- Shows size, pressure rating and maker's data on an iron valve for its whole life.
- Sits on a flat cast pad, about 28 × 25.5 mm, on the valve's neck. Datum: centre of the pad.
- Held by two round-headed grooved pins, 2 mm in shank and 3.5 mm in head, driven into blind holes 10 mm left and right of the datum. The pins are 4 mm long and the holes 5 mm deep.
- No load beyond handling and cleaning.
- Damp plant rooms and pits. A pipe flange hides most of the pad once the valve is installed, so the plate is read before fitting and after removal.
- One per valve, 20,000 a year.

Soft aluminium, 1050-H14, does not rust and blanks cleanly, so one stroke of a die pierces and cuts the plate. A coat of paint follows.

The data are stamped 0.2 mm deep before painting, so that they outlast the paint; a plain painted plate would show none of what it is there for. The strip is stamped on a flat anvil before the die pierces and cuts it, and 0.3 mm of metal stays under the characters. DN100 PN16 stands above the pin heads, where 10 mm of height is free, in characters about 2.5 mm high.

The 10 mm below the heads are kept for the maker's data: two lines of the same height and depth, set in loose type in the same stamp, so that a date or number can change. The brief does not give their wording, so the program leaves this field plain, and the lead engineer must supply the wording before plates are made.

At 26 × 23.5 mm it stays inside the pad on all sides, so no edge overhangs to catch a cloth. The sheet is 0.5 mm thick, which leaves 3.5 mm of each pin in the iron.

The two holes are 2.3 mm, so the pins pass even if the drilled holes are slightly off, while the 3.5 mm heads still cover them. Between hole and edge there are 1.85 mm of metal, more than three times the sheet's thickness, so piercing does not bulge the edge. The corners are rounded to 0.6 mm.

The part in FreeCAD (millimetres):

```python
"""Nameplate."""

import FreeCAD as App
import Part
from FreeCAD import Vector

TAG_W = 26
TAG_H = 23.5
TAG_T = 0.5
TAG_HOLE_D = 2.3
RIVET_PITCH = 20
MARK = "DN100 PN16"
MARK_SIZE = 3.5  # font size; the capitals stand about 2.5 high
MARK_DEPTH = 0.2
MARK_Y = 6.75  # midway between pin heads and upper edge; the field below the pins is for the maker's data

# DejaVu Sans, in font units
FONT_EM = 2048
FONT_ASCENT = 1901
FONT_DESCENT = 483

# Advance width and contours of each character, outer contour first.
# A pair is a line to that point, a foursome a quadratic curve (control point, end point).
GLYPHS = {
    " ": (651, []),
    "D": (1577, [
        [(201, 1493), (616, 1493), (1050, 1493, 1253, 1312.5), (1456, 1132, 1456, 748),
         (1456, 362, 1252, 181), (1048, 0, 616, 0), (201, 0)],
        [(403, 1327), (403, 166), (647, 166), (956, 166, 1099.5, 306), (1243, 446, 1243, 748),
         (1243, 1048, 1099.5, 1187.5), (956, 1327, 647, 1327)],
    ]),
    "N": (1532, [
        [(201, 1493), (473, 1493), (1135, 244), (1135, 1493), (1331, 1493),
         (1331, 0), (1059, 0), (397, 1249), (397, 0), (201, 0)],
    ]),
    "P": (1235, [
        [(201, 1493), (657, 1493), (908, 1493, 1036.5, 1379.5), (1165, 1266, 1165, 1047),
         (1165, 826, 1036.5, 713), (908, 600, 657, 600), (403, 600), (403, 0), (201, 0)],
        [(403, 1327), (403, 766), (657, 766), (798, 766, 875, 839), (952, 912, 952, 1047),
         (952, 1181, 875, 1254), (798, 1327, 657, 1327)],
    ]),
    "0": (1303, [
        [(651, 1520), (902, 1520, 1034.5, 1321.5), (1167, 1123, 1167, 745),
         (1167, 368, 1034.5, 169.5), (902, -29, 651, -29), (400, -29, 267.5, 169.5),
         (135, 368, 135, 745), (135, 1123, 267.5, 1321.5), (400, 1520, 651, 1520)],
        [(651, 1360), (495, 1360, 416.5, 1206.5), (338, 1053, 338, 745),
         (338, 438, 416.5, 284.5), (495, 131, 651, 131), (808, 131, 886.5, 284.5),
         (965, 438, 965, 745), (965, 1053, 886.5, 1206.5), (808, 1360, 651, 1360)],
    ]),
    "1": (1303, [
        [(254, 170), (584, 170), (584, 1309), (225, 1237), (225, 1421), (582, 1493),
         (784, 1493), (784, 170), (1114, 170), (1114, 0), (254, 0)],
    ]),
    "6": (1303, [
        [(1077, 1460), (1077, 1276), (1001, 1312, 923.5, 1331), (846, 1350, 770, 1350),
         (570, 1350, 464.5, 1215), (359, 1080, 344, 807), (403, 894, 492, 940.5),
         (581, 987, 688, 987), (913, 987, 1043.5, 850.5), (1174, 714, 1174, 479),
         (1174, 249, 1038, 110), (902, -29, 676, -29), (417, -29, 280, 169.5),
         (143, 368, 143, 745), (143, 1099, 311, 1309.5), (479, 1520, 762, 1520),
         (838, 1520, 915.5, 1505), (993, 1490, 1077, 1460)],
        [(676, 827), (540, 827, 460.5, 734), (381, 641, 381, 479), (381, 318, 460.5, 224.5),
         (540, 131, 676, 131), (812, 131, 891.5, 224.5), (971, 318, 971, 479),
         (971, 641, 891.5, 734), (812, 827, 676, 827)],
    ]),
}


def contour_prism(contour, x, y, scale):
    """Contour with its character origin at x, y, sunk from the top face by the mark depth."""

    def point(u, v):
        return Vector(x + u * scale, y + v * scale, TAG_T)

    start = point(*contour[0])
    last = start
    edges = []
    for segment in contour[1:]:
        end = point(*segment[-2:])
        if len(segment) == 4:
            curve = Part.BezierCurve()
            curve.setPoles([last, point(*segment[:2]), end])
            edges.append(curve.toShape())
        else:
            edges.append(Part.LineSegment(last, end).toShape())
        last = end
    if not last.isEqual(start, 1e-7):
        edges.append(Part.LineSegment(last, start).toShape())
    return Part.Face(Part.Wire(edges)).extrude(Vector(0, 0, -MARK_DEPTH))


plate = Part.makeBox(TAG_W, TAG_H, TAG_T, Vector(-TAG_W / 2, -TAG_H / 2, 0))
corners = [e for e in plate.Edges if abs(e.Vertexes[0].Z - e.Vertexes[1].Z) > TAG_T / 2]
plate = plate.makeFillet(0.6, corners)

for x in (-RIVET_PITCH / 2, RIVET_PITCH / 2):
    plate = plate.cut(Part.makeCylinder(TAG_HOLE_D / 2, TAG_T + 2, Vector(x, 0, -1)))

# The mark is centred on its advance width and on the line height
scale = MARK_SIZE / FONT_EM
pen_x = -sum(GLYPHS[char][0] for char in MARK) * scale / 2
base_y = MARK_Y - (FONT_ASCENT - FONT_DESCENT) * scale / 2

letters = []
for char in MARK:
    advance, contours = GLYPHS[char]
    if contours:
        letter = contour_prism(contours[0], pen_x, base_y, scale)
        for inner in contours[1:]:
            letter = letter.cut(contour_prism(inner, pen_x, base_y, scale))
        letters.append(letter)
    pen_x += advance * scale

result = plate
for letter in letters:
    result = result.cut(letter)

Part.show(result)
```
